In an arm-holding lock, this wheel turns with the arm and a single hardened pawl stops it from turning back. It must hold 29.4 N m one way, in steps of 5° or finer, and let the arm rise freely the other way. It slides on a hexagon 16.9 mm across flats and 5 mm long, between a shoulder and a thrust washer. The pawl is 5.7 mm thick, centred on the wheel, and pivots 42.7 mm from the shaft axis; screw bosses limit the wheel to a radius of 36.5 mm. Left-hand locks use the same wheel turned over. It runs greased, indoors, and 120 are needed a year.

A large radius keeps the tooth force down, so the wheel takes 35 mm of the 36.5 mm available. Ninety teeth give 4° steps. The force is 29.4 / 0.0345 = 850 N, on a tooth face that bears over 0.95 mm of height and 5 mm of width: some 180 MPa. That calls for hardened steel, 42CrMo4 at 50 HRC.

The blank is laser-cut, and its burnt edge is then milled away as teeth and hexagon are cut in one set-up, which keeps them concentric. Tooth roots have a 0.52 mm radius, so a 1 mm cutter can form them, and they are kinder to hardened steel than sharp corners. The holding face is radial, the back slopes, and a 0.3 mm land blunts the tip.

The hexagon is 17 mm across flats, 0.1 mm over the shaft's. Six 14 mm holes save weight. Three 4.5 mm holes hold the blank while the teeth are cut. Both faces are flat and alike, so the wheel can be turned over.

The part in FreeCAD (millimetres):

```python
"""Ratchet wheel."""

import math
import FreeCAD as App
import Part
from FreeCAD import Vector

CLEAR = {2.5: 2.9, 3: 3.4, 4: 4.5, 5: 5.5}
WHEEL_R = 35
WHEEL_T = 5
WHEEL_HEX = 17
HEX_CORNER = 1.6
TEETH = 90
TOOTH_FACE, TOOTH_LAND = 1, 0.3
TOOTH_ROOT_R = 0.52
WHEEL_HOLE_D, WHEEL_HOLE_R, WHEEL_FIXTURE_R = 14, 21.5, 26
PAWL_NOSE_ANGLE = 45

UP = Vector(0, 0, 1)


def polar(r, angle, z=0):
    return Vector(r * math.cos(math.radians(angle)), r * math.sin(math.radians(angle)), z)


def hexagon(flats):
    """A hexagonal prism as thick as the wheel, with rounded corners."""
    corners = [polar(flats / math.sqrt(3), a, -WHEEL_T / 2) for a in range(0, 360, 60)]
    prism = Part.Face(Part.makePolygon(corners + corners[:1])).extrude(UP * WHEEL_T)
    upright = [e for e in prism.Edges if e.BoundBox.ZLength > WHEEL_T / 2]
    return prism.makeFillet(HEX_CORNER, upright)


WHEEL_HOLES = [polar(WHEEL_HOLE_R, a, -WHEEL_T / 2) for a in range(30, 360, 60)]
WHEEL_FIXTURE = [polar(WHEEL_FIXTURE_R, a, -WHEEL_T / 2) for a in range(0, 360, 120)]  # they hold the blank while its teeth are cut


def tooth_gap():
    """A gap beside the radial face on +x: the root's centre, where the back flank leaves the root, and the next tip."""
    centre = Vector(WHEEL_R - TOOTH_FACE, -TOOTH_ROOT_R, 0)
    tip = polar(WHEEL_R, math.degrees(TOOTH_LAND / WHEEL_R) - 360 / TEETH)
    reach = tip - centre
    turn = App.Rotation(UP, -math.degrees(math.acos(TOOTH_ROOT_R / reach.Length)))
    leaves = centre + turn.multVec(reach * (TOOTH_ROOT_R / reach.Length))
    return centre, leaves, tip


def make_ratchet_wheel():
    centre, leaves, tip = tooth_gap()
    land = polar(WHEEL_R, -360 / TEETH)
    root = Vector(centre.x, 0, 0)
    tooth = [
        Part.LineSegment(land, tip).toShape(),
        Part.LineSegment(tip, leaves).toShape(),
        Part.Arc(leaves, centre - Vector(TOOTH_ROOT_R, 0, 0), root).toShape(),
        Part.LineSegment(root, Vector(WHEEL_R, 0, 0)).toShape(),
    ]
    edges = [
        edge.rotated(Vector(0, 0, 0), UP, PAWL_NOSE_ANGLE + k * 360 / TEETH)
        for k in range(TEETH)
        for edge in tooth
    ]
    profile = Part.Face(Part.Wire(edges))
    profile.translate(Vector(0, 0, -WHEEL_T / 2))
    wheel = profile.extrude(UP * WHEEL_T)

    holes = [Part.makeCylinder(WHEEL_HOLE_D / 2, WHEEL_T, p) for p in WHEEL_HOLES]
    holes += [Part.makeCylinder(CLEAR[4] / 2, WHEEL_T, p) for p in WHEEL_FIXTURE]
    holes.append(hexagon(WHEEL_HEX))
    return wheel.cut(holes)


result = make_ratchet_wheel()
Part.show(result)
```
